The guard closes the outlet of an 80 mm server fan against fingers and guides the fan module into its bay. Datum: z = 0 on the fan's face, positive outward; the module slides along y.

- Fan: 80 x 80 mm, 4.3 mm holes on a 71.5 mm square. Rivets leave 2 mm for the guard; their heads are 8 mm across and 2 mm high.
- Rotor hub, 44 mm across, turns at z = -2.
- No opening wider than 8 mm, and at least 60 % of the air opening clear.
- A finger pressing with 10 N must not reach the hub.
- The bay's wall passes just outside the rivet heads. It has two grooves along y, 3.2 mm wide and 2 mm deep, centred at x = ±38.4 mm.
- V-0, air to 50 °C; 100,000 a year.

A finger decides the bars. The two diagonals share 10 N over a 76.6 mm span, and their undersides lie 2.6 mm above the hub. Round 2 mm bars in PC-ABS would sink 6.5 mm even with held ends. Made 3.4 mm deep and still 2 mm wide, they sink about 1.3 mm and cost no more air.

Four rings, 1.8 mm wide and 8.5 mm apart, leave gaps of 6.7 mm, and about 73 % of the opening stays clear. Every bar is widest at z = 1.6, where the two halves of the injection mould part. The plate is 2 mm thick, as the rivets ask. PC-ABS V0 meets the flame class.

Two rails, 2 mm wide and 63 mm long, stand 3.5 mm above the plate: 2 mm to pass the rivet heads and 1.5 mm to enter the grooves. Their ends are bevelled by 2 mm to find the way in. Two nubs on each rail's inner side take up most of the groove's spare width.

The model, in FreeCAD:

```python
"""Outlet guard. The inlet guard with two rails that run in the bay's guides."""

import math

import FreeCAD as App
import Part
from FreeCAD import Vector

FAN, HOLE_PITCH, HOLE = 80, 71.5, 4.3
CORNER_R = 3.5
DRAFT = 0.6
GUARD_T, GUARD_EDGE = 2, 0.4
OPENING_D, OPENING_FLATS = 76.6, 71.5
RING_RADII = (7, 15.5, 24, 32.5)
RING_D, SPOKE_D, BAR_Z = 1.8, 2, 1.6
LONG_SPOKE, SHORT_SPOKE = 45, 37.8
RING_RISE, SPOKE_RISE = 1.7, 2.4  # rings and long spokes are deeper than wide, so that a finger does not press them on the hub
RAIL_W, RAIL_H, RAIL_L, RAIL_LEAD = 2, 3.5, 63, 2
NUB_D, NUB_PITCH = 2.4, 56
DIMPLE_D, DIMPLE_DEPTH, DIMPLE_AT = 2.5, 0.15, (35.5, -29)

ORIGIN, X, Y, Z = Vector(0, 0, 0), Vector(1, 0, 0), Vector(0, 1, 0), Vector(0, 0, 1)


def make_frustum(length, width, height, dx, dy):
    """A block centred on the z axis, its walls drawn in by dx and dy at the top."""
    x, y = length / 2, width / 2
    wedge = Part.makeWedge(-x, 0, -y, dy - y, dx - x, x, height, y, y - dy, x - dx)
    return wedge.rotated(ORIGIN, X, 90)


def make_short_spoke():
    """A round bar along x with a ball end."""
    length = SHORT_SPOKE + SPOKE_D / 2 - RING_RADII[2]
    bar = Part.makeCylinder(SPOKE_D / 2, length)
    end = [e for e in bar.Edges if e.BoundBox.ZMin > length / 2]
    bar = bar.makeFillet(0.4 * SPOKE_D, end)
    return bar.rotated(ORIGIN, Y, 90).translated(Vector(RING_RADII[2], 0, BAR_Z))


def bar_section(centre, side, width, rise):
    """Round toward the fan, oval away from it."""
    half = side * (width / 2)
    ellipse = Part.Ellipse(centre + Z * rise, centre - half, centre)
    oval = Part.ArcOfEllipse(ellipse, -math.pi / 2, math.pi / 2)
    arc = Part.Arc(centre - half, centre - Z * (width / 2), centre + half)
    return Part.Wire([oval.toShape(), arc.toShape()])


def make_long_spoke():
    """A deep bar along x that runs out on the plate."""
    deep, tip = (SPOKE_D, SPOKE_RISE), (0.7 * SPOKE_D, 0.5 * SPOKE_D)
    sections = [
        bar_section(Vector(at, 0, BAR_Z), Y, *section)
        for at, section in ((0, deep), (OPENING_D / 2 + 2, deep))
    ]
    # the oval of the tip is as high as the spoke's half width
    at, (width, rise) = LONG_SPOKE + SPOKE_D / 2, tip
    sections.append(bar_section(Vector(at, 0, BAR_Z), Y, width, rise))
    return Part.makeLoft(sections, True, True)


def make_inlet_guard():
    # the walls have their nominal size at BAR_Z and draw back below it
    slope = math.tan(math.radians(2 * DRAFT))
    inset = BAR_Z * slope
    draw = GUARD_T * slope

    size, straight = FAN - 2 * inset, FAN - 2 * CORNER_R
    corner_r = CORNER_R - inset
    corner = Part.makeCone(
        corner_r, corner_r + draw, GUARD_T, Vector(straight / 2, straight / 2, 0), Z, 90
    )
    guard = make_frustum(size, straight, GUARD_T, -draw, 0).multiFuse(
        [make_frustum(straight, size, GUARD_T, 0, -draw)]
        + [corner.rotated(ORIGIN, Z, 90 * k) for k in range(4)]
    )
    guard = guard.removeSplitter().Solids[0]
    rim = [e for e in guard.Edges if e.BoundBox.ZMin > GUARD_T / 2]
    guard = guard.makeFillet(GUARD_EDGE, rim)

    opening_r = OPENING_D / 2 + inset
    flats = OPENING_FLATS + 2 * inset
    opening = Part.makeCone(opening_r, opening_r - draw, GUARD_T).common(
        make_frustum(flats, flats, GUARD_T, draw, draw)
    )
    holes = [
        Part.makeCylinder(HOLE / 2, GUARD_T, Vector(x, y, 0))
        for x in (-HOLE_PITCH / 2, HOLE_PITCH / 2)
        for y in (-HOLE_PITCH / 2, HOLE_PITCH / 2)
    ]
    dimples = [
        Part.makeCylinder(
            DIMPLE_D / 2, DIMPLE_DEPTH, Vector(x, DIMPLE_AT[1], GUARD_T - DIMPLE_DEPTH)
        )
        for x in (DIMPLE_AT[0], -DIMPLE_AT[0])
    ]
    guard = guard.cut([opening] + holes + dimples)

    rings = []
    for radius in RING_RADII:
        section = Part.Face(bar_section(Vector(radius, 0, BAR_Z), X, RING_D, RING_RISE))
        rings.append(section.revolve(ORIGIN, Z, 360).rotated(ORIGIN, Z, 20))
    guard = guard.multiFuse(rings)

    short, long = make_short_spoke(), make_long_spoke()
    for k in range(8):
        spoke = long if k % 2 else short
        guard = guard.fuse(spoke.rotated(ORIGIN, Z, 45 * k))
    return guard


top = GUARD_T + RAIL_H
nubs = [
    Part.makeCone(
        NUB_D / 2, NUB_D / 3, top - BAR_Z - GUARD_EDGE, Vector(FAN / 2 - RAIL_W, y, BAR_Z)
    )
    for y in (-NUB_PITCH / 2, NUB_PITCH / 2)
]
rail_draw = (top - BAR_Z) * math.tan(math.radians(2))
rail = make_frustum(RAIL_W, RAIL_L, top - BAR_Z, rail_draw, rail_draw)
rail = rail.translated(Vector((FAN - RAIL_W) / 2 - 0.1, 0, BAR_Z))
rail_ends = [e for e in rail.Edges if e.BoundBox.ZMin > top - 0.1 and e.Length < RAIL_W]
rail = rail.makeChamfer(RAIL_LEAD, rail_ends).multiFuse(nubs)

result = (
    make_inlet_guard()
    .fuse(rail)
    .fuse(rail.rotated(ORIGIN, Z, 180))
    .removeSplitter()
)
Part.show(result)
```
